In a robot's wrist, two toothed belts are each driven by a small motor that has to be moved along the belt to tension it, and this piece carries the motor. From the motor's axis, the wrist's flat seat has four M5 threads, 23 and 42 mm along the belt's direction and 46 mm to either side. The motor hangs behind the seat, with a Ø50 x 3 mm pilot and four clearance holes for M5 on a 70 mm circle; in front, its pulley's hub begins 9 mm above the seat. The pocket is 114 mm wide and, by the tighter motor, ends in a half circle centred 17 mm from the motor's axis, on the threads' side. Belt pull reaches about 110 N, and ±2 mm of travel is enough. Both motors use the same piece, so 600 are needed a year.

The motor must slide and then clamp, which a flat plate with slots does without further parts. It is cut by laser from S235, tapped in a jig, tumbled and zinc plated.

Four slots, 5.5 mm wide, let the plate move 2 mm either way, which changes the belt's path by 4 mm each way. A Ø50.3 hole centres the motor on its pilot.

The motor's screws come from behind, so the plate itself has the M5 threads. At 6.35 mm thick it has room for nearly eight turns, and it still stays 2.65 mm below the pulley's hub.

The plate is 106 mm wide at the slots but only 60 mm round the motor's far side. With 6 mm corners that narrow end clears the pocket's half circle over the whole travel. The outline is symmetrical about the belt's line, so the same plate, turned half round, serves the other motor.

The model, in build123d:

```python
"""Motor plate."""

import math
from typing import NamedTuple
from build123d import *

PITCH = {3: 0.5, 4: 0.7, 5: 0.8, 6: 1, 8: 1.25, 10: 1.5, 12: 1.75, 14: 2}  # ISO metric, coarse
CLEAR = {3: 3.4, 4: 4.5, 5: 5.5, 6: 6.6, 8: 9, 10: 11, 12: 13.5, 14: 15.5}  # ISO 273, medium
TAP_DRILL = {(3, 0.5): 2.5, (4, 0.7): 3.3, (5, 0.8): 4.2, (6, 1): 5, (8, 1.25): 6.8, (8, 1): 7, (10, 1.5): 8.5, (10, 1): 9, (12, 1.75): 10.2, (14, 2): 12}
POINT = 0.5 / math.tan(math.radians(59))  # length of a drill's point, per diameter


class Holes(NamedTuple):
    """A pattern of holes in a face whose normal points out of the metal."""

    name: str
    face: Plane
    spots: list
    d: float  # of the hole, or of the thread
    deep: float
    kind: str = "drill"  # drill, ream or tap
    through: bool = True
    sink: tuple = None  # counterbore or spot face that stands on the face: diameter, height
    fine: float = None  # a fine pitch
    drilled: float = None  # depth of the drill, where it goes on into a room, or a jig reams to the floor

    @property
    def pitch(self):
        return self.fine or PITCH[self.d]

    @property
    def drill(self):
        """The drill's diameter, and the depth to which that diameter goes."""
        if self.kind == "tap":
            return TAP_DRILL[self.d, self.pitch], self.drilled or self.deep + (0 if self.through else 3 * self.pitch)
        if self.kind == "ream":
            return round(self.d - (0.2 if self.d < 13 else 0.5), 1), self.drilled or self.deep + (0 if self.through else 2)
        return self.d, self.deep

    def places(self):
        return [self.face.location * Location(spot) for spot in self.spots]

    def from_behind(self):
        """The same through holes, seen from their other end."""
        return self._replace(face=Plane(self.face.from_local_coords((0, 0, -self.deep)), x_dir=self.face.x_dir, z_dir=-self.face.z_dir), spots=flip(self.spots), sink=None)

    def threads(self):
        ends = [[list(self.face.from_local_coords((*spot, -z))) for z in (0, self.deep)] for spot in self.spots]
        return [{"male": False, "d": self.d, "pitch": self.pitch, "from": a, "to": b} for a, b in ends if self.kind == "tap"]

    def solids(self):
        core, down = self.drill
        profile = [(0, self.sink[1]), (self.sink[0] / 2, self.sink[1]), (self.sink[0] / 2, 0), (self.d / 2, 0)] if self.sink else [(0, 1), (self.d / 2, 1)]
        if self.through:
            profile += [(self.d / 2, -self.deep - 0.5), (0, -self.deep - 0.5)]
        else:
            profile += [(self.d / 2, -self.deep)] + ([(core / 2, -self.deep), (core / 2, -down)] if core < self.d else []) + [(0, -down - POINT * core)]
        hole = revolved(profile)
        return [place * hole for place in self.places()]


def tapped(name, face, spots, size, deep, **more):
    return Holes(name, face, spots, size, deep, "tap", **{"through": False, **more})


def cut(*features):
    """Takes holes and seats out of the part that is being built."""
    add([solid for feature in features for solid in feature.solids()], mode=Mode.SUBTRACT)


def ring(radius, count, first=0, centre=(0, 0)):
    return [polar(radius, first + 360 * k / count, centre) for k in range(count)]


def grid(half_x, half_y, centre=(0, 0)):
    return [(centre[0] + i * half_x, centre[1] + j * half_y) for i, j in ((1, 1), (-1, 1), (-1, -1), (1, -1))]


def flip(spots):
    """The same spots on a face that looks the other way."""
    return [(u, -v) for u, v in spots]


def revolved(profile, plane=Plane.XY):
    """A body of revolution about the plane's normal, from (radius, height) corners."""
    with BuildPart() as body:
        with BuildSketch(Plane(plane.origin, x_dir=plane.x_dir, z_dir=-plane.y_dir)):
            Polygon(*profile, align=None)
        revolve(axis=Axis(plane.origin, plane.z_dir))
    return body.part


def above(z, x=0, y=0):
    return Plane((x, y, z), x_dir=(1, 0, 0), z_dir=(0, 0, 1))


def polar(radius, angle, centre=(0, 0)):
    return centre[0] + radius * math.cos(math.radians(angle)), centre[1] + radius * math.sin(math.radians(angle))


class Servo(NamedTuple):
    """An AC servo motor with brake and absolute encoder. Its flange lies on z = 0, its shaft points down, its sockets toward +y."""

    title: str
    frame: float
    notch: float  # flutes over the flange screws
    flange: float
    stator: float  # end of the stator housing
    brake: float  # end of the brake housing
    cap: tuple  # encoder cover: radius, end
    pilot: tuple  # diameter, height
    circle: float
    screw: int
    shaft: tuple  # diameter, length
    socket: tuple  # across, along, high
    sockets: tuple  # where the power and the encoder socket lie
    grams: tuple  # stator, rotor, brake, encoder

    @property
    def spots(self):
        return ring(self.circle / 2, 4, 45)


WRIST_MOTOR = Servo("AC servo motor 60 frame, 220 V, 400 W, 1.27 N m, 3000 rpm, 5000 at most, 24 V brake, absolute encoder", 60, 12, 7, 72, 104, (29, 130), (50, 3), 70, 5, (14, 30), (22, 16, 12), (59, 116), (950, 380, 370, 100))
PULLEY_TEETH = 24
BELT_PITCH = 5
BELT_TEETH = (70, 96)  # of J5 and of J6
J5_MOTOR_X, J6_MOTOR_X = (-(n - PULLEY_TEETH) * BELT_PITCH / 2 for n in BELT_TEETH)
MOTOR_PLATE_T, MOTOR_PLATE_SLOTS, SLOT_L = 6.35, grid(9.5, 46, ((J5_MOTOR_X - J6_MOTOR_X) / 2, 0)), 4
MOTOR_PLATE = [(-30, -30), (2, -30), (12, -53), (53, -53), (53, 53), (12, 53), (2, 30), (-30, 30)]
MOTOR_PLATE_R = 6
MOTOR_PLATE_TAPS = tapped("motor", above(MOTOR_PLATE_T), WRIST_MOTOR.spots, 5, MOTOR_PLATE_T, through=True)

with BuildPart() as plate:
    with BuildSketch() as outline:
        Polygon(*MOTOR_PLATE, align=None)
        fillet(outline.vertices(), MOTOR_PLATE_R)
        Circle(WRIST_MOTOR.pilot[0] / 2 + 0.15, mode=Mode.SUBTRACT)
        with Locations(*MOTOR_PLATE_SLOTS):  # slots tension the belt
            SlotCenterToCenter(SLOT_L, CLEAR[5], mode=Mode.SUBTRACT)
    extrude(amount=MOTOR_PLATE_T)
    cut(MOTOR_PLATE_TAPS)

result = plate.part
```
